Behind an opening high in an air shower's wall lie breakers and other live parts at 380 V, which only someone with a tool may reach; the opening needs a cover that one person can take off from inside the chamber. Measured from its middle, the opening is 552 mm wide and 202 high, with a round cut-out of 45 mm radius, centred 85 to the right and 73 below, that breaks through its lower edge; six M4 threads stand around it in the flat panel, at 0 and ±288 mm across and 113 mm above and below. The cover is wiped with 70% isopropanol, carries nothing, and is needed 300 times a year.

Nothing loads this cover, so it can be a flat sheet: 1 mm stainless 304, laser-cut, with no folds. It weighs 600 x 250 x 1 mm x 7.9 g/cm³ = 1.2 kg, light enough to hold up with one hand while the other turns the screws.

At 600 x 250 mm it laps the opening by 24 mm on every side, with the screws in the middle of that lap. The cut-out sets the lower edge: it reaches 73 + 45 = 118 mm below the middle, and the cover 125, so 7 mm of lap are left there. A cover trimmed to 230 mm high would leave a gap into the live compartment.

Six 4.5 mm holes match the M4 threads. As the screws need a key, the cover can't be opened by hand. The corners are rounded to 4 mm, because people handle the sheet and wipe along its edges.

The part in build123d (millimetres):

```python
"""Service cover."""

from build123d import *

COVER_R = 4
CLEAR = {3: 3.4, 4: 4.5, 5: 5.5, 6: 6.6, 10: 11}
COVER_W = 600
COVER_H = 250
COVER_LAP = 24
LID_T = 1


def grid(x_pitch, y_pitch, columns=2, rows=2):
    return [Pos((i - (columns - 1) / 2) * x_pitch, (j - (rows - 1) / 2) * y_pitch) for i in range(columns) for j in range(rows)]


COVER_SCREWS = grid((COVER_W - COVER_LAP) / 2, COVER_H - COVER_LAP, 3)


def pierce(spots, d, reach=5):
    with Locations(*spots):
        Cylinder(d / 2, 2 * reach, mode=Mode.SUBTRACT)


thickness = LID_T

with BuildPart() as part:
    with BuildSketch():
        RectangleRounded(COVER_W, COVER_H, COVER_R)
    extrude(amount=thickness)
    pierce(COVER_SCREWS, CLEAR[4])

result = part.part
```
